Dirt and air pass from a floating brush deck to a fixed frame in a robot vacuum cleaner, and a flexible duct is needed between the two. Both faces are upright and 11.6 mm apart, and each has an opening 104 wide and 13 high with 3 mm corners, level with the other at rest. The deck hinges 72 mm ahead of its face and 18 mm below the top of its opening, so that face rises by 6 mm and falls by 3 as the machine crosses carpets. The duct must not hold the deck up or narrow the opening, and it works under 2,000 Pa of suction with grit and hair going through. 20,000 a year.

Six millimetres of sideways travel across an 11.6 mm gap would stretch a plain sleeve, so the duct has two folds. They give about 27 mm of rubber along each wall, while the lifted deck, whose face also tips 1.7 mm away at the top of the opening, needs only √(13.3² + 6²) = 14.6 mm. The rubber bends and hardly stretches.

Natural rubber is soft and stands the grit. The wall is 0.8 mm throughout, and the folds are 5 mm deep at a pitch of 4.8. They go outward, so the 104 × 13 mm bore stays free. Suction pulls on each long wall with 0.002 × 104 × 11.6 = 2.4 N. The folds don't help there: they stiffen the wall along its 104 mm, but across the short gap, where the glued ends carry it, they make it softer than a plain one. How far the long walls draw into the opening at 2,000 Pa, and how hard the rubber resists the deck, are still to be tested.

Each end has a flange 2.5 mm wide for gluing to its face. The part is pressed from a weighed charge round a core from each end, and the folds strip off the cores. Small flats at each bend keep the wall even there.

The part in build123d (millimetres):

```python
"""Mouth bellows, drawn at its place in the machine: the origin is on the floor under the machine's middle, +y is ahead and +z up. The frame is at the rear end, the deck at the front."""

import math
from build123d import *

DRAFT = 0.6  # degrees
THIN = 2
ROLLER = (-15, 19)
TUNNEL_R = 20.5
DECK_FOOT = 13
MOUTH_X = 52
MOUTH_Z = (21, 34)
FRAME_Y = (-51, -49)
RUBBER, FOLD, FLANGE = 0.8, 5, 2.5  # thickness of the wall, depth of the folds, width of the flanges
FOLD_PITCH, FOLD_FLATS = 4.8, (1.8, 0.5)  # the bellows' pitch, and the flats on the outside and the inside of each bend


def lean(height):
    """How far a drafted face leans over that height."""
    return height * math.tan(math.radians(DRAFT))


TUNNEL_Y = ROLLER[0] - TUNNEL_R, ROLLER[0] + TUNNEL_R


def rect(x0, x1, y0, y1, r=0):
    with BuildSketch() as sketch:
        with Locations(((x0 + x1) / 2, (y0 + y1) / 2)):
            Rectangle(abs(x1 - x0), abs(y1 - y0))
        if r:
            fillet(sketch.vertices(), r)
    return sketch.sketch


PLANES = {"z": (Plane.XY, 1), "x": (Plane.YZ, 1), "y": (Plane.XZ, -1)}


def prism(outline, start, end, along="z", taper=DRAFT):
    """The outline (a sketch or a list of them) drawn from start to end along an axis, its sides leaning in by the draft."""
    plane, sign = PLANES[along]
    way, solids = math.copysign(1, sign * (end - start)), []
    for face in (f for sketch in (outline if isinstance(outline, list) else [outline]) for f in sketch.faces()):
        solid = extrude(Pos(0, 0, sign * start) * face, abs(end - start), (0, 0, way), mode=Mode.PRIVATE).solid()
        if taper:
            solid = solid.draft([f for f in solid.faces() if abs(f.normal_at().Z) < 0.5], Plane((0, 0, sign * start), z_dir=(0, 0, way)), taper)
        solids.append(plane.location * solid)
    return solids if len(solids) > 1 else solids[0]


def pad(outline, start, end, along="z", taper=DRAFT):
    add(prism(outline, start, end, along, taper))


def cut(*solids):
    add(list(solids), mode=Mode.SUBTRACT)


BELLOWS_Y = FRAME_Y[1], TUNNEL_Y[0] - THIN + lean(sum(MOUTH_Z) / 2 - DECK_FOOT)


def mouth(grow=0):
    return rect(-MOUTH_X - grow, MOUTH_X + grow, MOUTH_Z[0] - grow, MOUTH_Z[1] + grow, 3 + grow)


def funnel(*sections):
    """The mouth's outline lofted through sections, each a y and how far the outline is grown there."""
    return loft([Plane.XZ.offset(-y) * mouth(grow) for y, grow in sections], ruled=True, mode=Mode.PRIVATE)


def folds(grow, root, crest):
    """Two folds from the frame to the deck, with flats of these lengths at their roots and crests."""
    back, front = BELLOWS_Y
    fold = [((root - FOLD_PITCH) / 2, 0), (-crest / 2, FOLD), (crest / 2, FOLD), ((FOLD_PITCH - root) / 2, 0)]
    return funnel((back, grow), *(((back + front + s * FOLD_PITCH) / 2 + y, grow + out) for s in (-1, 1) for y, out in fold), (front, grow))


def bellows_bore():
    return folds(0, *FOLD_FLATS)


back, front = BELLOWS_Y
with BuildPart() as bellows:
    add(folds(RUBBER, *FOLD_FLATS[::-1]))
    pad(mouth(FLANGE), back, back + RUBBER, "y", 0)
    pad(mouth(FLANGE), front, front - RUBBER, "y", 0)
    cut(bellows_bore())

result = bellows.part
```
